Each of the drone's motor pods needs an upper cover. Datum: motor axis crossing arm axis, x outward, z toward the propeller.

- Arm tube: 50 mm, entering from the rear along x.
- Lower shell: meets the cover at z = 0 with a lip 2.5 mm high, 1.35 mm inside this outline (x, ±y): 88, 30; 26, 84; -46, 82; -76, 63; -138, 63; -152, 49. The first two corners are rounded 24 and 12 mm.
- Mount: deck at z = 36, with M4 threads at x = -76 and 34, y = ±37.
- On the deck: the motor's 88 mm flange, and a speed controller at x = -146 to -90, y = ±56, rear corners cut 12 mm. It lifts out upward with the cover in place.
- Phase plug: 32 x 12 mm, passing at x = -29, y = -50.
- Rotor: 162 mm across, turning above z = 52.

Rain, downwash, vibration. 320 a year.

At 320 a year I choose a moulded shell in glass-filled PA6, shaped so that the mould simply opens along z. The walls are 2.5 mm with 1 degree of draft, and inside creases are rounded 1.5 mm.

The top lies at z = 46. Button heads on it end near 48, under the rotor at 52. Behind x = -84, outside the rotor's 81 mm radius, the cover rises to 55 beside the controller. A window there follows the controller with 0.5 mm of gap, so the controller lifts out alone.

A 90 mm hole clears the motor's flange, and a 36 x 32 mm slot that opens into it passes the phase plug. Four tapered bosses stand on the deck, so the screws press on solid plastic and not on the thin top.

At the seam, a step 2.7 mm high takes the lower shell's lip with 0.2 mm of play. The rear has a half-round notch for the tube, 0.3 mm clear.

CAD program (CadQuery, mm):

```python
"""Pod hood."""

import math

import cadquery as cq

CLEAR = {3: 3.4, 4: 4.5, 5: 5.5, 6: 6.6, 8: 8.5}
TUBE_D = 50
POD_BACK, POD_TOP, KEEL, POD_WALL, DRAFT, POD_LIP = -152, 46, -44, 2.5, 1, 2.5
POD_FILLET = 1.5  # in the inside corners of this cover
POD_PLAN = [(88, 30, 24), (26, 84, 12), (-46, 82), (-76, 63), (-138, 63), (POD_BACK, 49)]
POD_SIDE = [(POD_BACK - 2, POD_TOP), (68, POD_TOP), (89, 25), (89, -16), (73, KEEL), (-126, KEEL), (POD_BACK - 2, -16)]
POD_SECTION = [(23, KEEL), (31, -36), (33, -30), (86, -9), (86, 31), (72, POD_TOP)]
HOOD_FRONT, HOOD_TOP, HOOD_HALF, HOOD_SHOULDER, HOOD_BEVEL = -84, 72, 50, 55, 6
MOUNT_TOP = 36
BULB_Y = 37
HOOD_SCREWS = [(x, y) for x in (-76, 34) for y in (-BULB_Y, BULB_Y)]
DRIVER_X = (-146, -90)
DRIVER_HALF = 56
DRIVER_CORNER = 12
DRIVER_GAP = 0.5
LEAD_Y = 50
POD_PLUG = (32, 12)
TERMINAL_X = -29
BASE_D = 88


def outline(points, plane, wall=0):
    """A closed outline through corners (x, y), moved inward by the wall."""
    if sum(a[0] * b[1] - a[1] * b[0] for a, b in zip(points, points[1:] + points[:1])) < 0:
        points = points[::-1]
    shape = cq.Workplane(plane).polyline(points).close()
    return shape.offset2D(-wall, "intersection") if wall else shape


def both_sides(half, axis=1):
    """Half an outline, followed by its mirror image."""
    return half + [tuple(-v if k == axis else v for k, v in enumerate(p)) for p in half[::-1] if p[axis]]


def facets(side, section, wall):
    """The body that a side view and half a section enclose."""
    across = outline(side, "XZ", wall).extrude(200, both=True)
    along = outline(both_sides(section, 0), "YZ", wall).extrude(200, both=True)
    return across.intersect(along)


def pod_plan(wall):
    """The pod's outline from above; corners (x, y, radius) are rounded."""
    plan = cq.Wire.makePolygon([cq.Vector(*p[:2]) for p in both_sides(POD_PLAN)], close=True)
    for x, _, *radius in POD_PLAN:
        if radius:
            plan = plan.fillet2D(radius[0], [v for v in plan.Vertices() if abs(v.X - x) < 0.01])
    if wall:
        plan = plan.offset2D(-wall, "intersection")[0]
    return cq.Workplane(obj=plan).toPending()


def pod_body(wall=0):
    """The faceted pod above its seam, which lies at the tube's axis; with a wall, the room inside it."""
    low, lean = POD_TOP / 2, 0.8
    side = [(POD_BACK - 2, low), (POD_BACK - 2, HOOD_SHOULDER), (HOOD_FRONT, HOOD_SHOULDER), (HOOD_FRONT + lean, low)]
    section = [(70, low), (70, HOOD_SHOULDER - HOOD_BEVEL), (HOOD_HALF, HOOD_SHOULDER)]
    return (
        facets(POD_SIDE, POD_SECTION, wall)
        .union(facets(side, section, wall))
        .intersect(pod_plan(wall).extrude(HOOD_TOP + 8, taper=DRAFT))
    )


def pod_room():
    """The room in a shell. Every crease between its facets is rounded; the mouth at the seam stays square."""
    room = pod_body(POD_WALL)
    creases = []
    for edge in room.edges().vals():
        middle = edge.positionAt(0.5)
        if middle.z > 1:
            a, b = (face.normalAt(middle) for face in edge.ancestors(room.val(), "Face").Faces())
            if a.getAngle(b) > math.radians(2 * DRAFT):
                creases.append(edge)
    return room.newObject(creases).fillet(POD_FILLET)


POD_NOTCH, POD_NOTCH_L = TUBE_D + 0.6, 14


def driver_plan(gap=0):
    back, half = DRIVER_X[0] - gap, DRIVER_HALF + gap
    return both_sides([(DRIVER_X[1] + gap, half), (back + DRIVER_CORNER, half), (back, half - DRIVER_CORNER)])


def make_pod_hood():
    """It goes on first and stays on: the speed controller drops in through its window, and the motor's plug through the slot."""
    hood = pod_body().cut(pod_room())
    hood = hood.cut(pod_plan(POD_WALL / 2 - 0.1).extrude(POD_LIP + 0.2))
    hood = hood.cut(cq.Workplane("YZ", origin=(POD_BACK, 0, 0)).circle(POD_NOTCH / 2).extrude(POD_NOTCH_L))

    screws = cq.Workplane("XY", origin=(0, 0, MOUNT_TOP)).pushPoints(HOOD_SCREWS)
    post = cq.Solid.makeCone(4.8, 5, POD_TOP - MOUNT_TOP - 1)
    hood = hood.union(screws.eachpoint(lambda place: post.moved(place), True))
    hood = hood.cut(screws.circle(CLEAR[4] / 2).extrude(POD_TOP - MOUNT_TOP))

    slot = (
        cq.Workplane("XY", origin=(TERMINAL_X, 8 - LEAD_Y, POD_TOP))
        .rect(POD_PLUG[0] + 4, POD_PLUG[1] + 20)
        .extrude(-POD_WALL)
        .edges("|Z")
        .fillet(3)
    )
    opening = cq.Workplane("XY", origin=(0, 0, POD_TOP)).circle(BASE_D / 2 + 1).extrude(-POD_WALL).union(slot)
    window = (
        cq.Workplane("XY", origin=(0, 0, MOUNT_TOP))
        .polyline(driver_plan(DRIVER_GAP))
        .close()
        .extrude(HOOD_SHOULDER)
    )
    return hood.cut(opening).cut(window)


result = make_pod_hood()
```
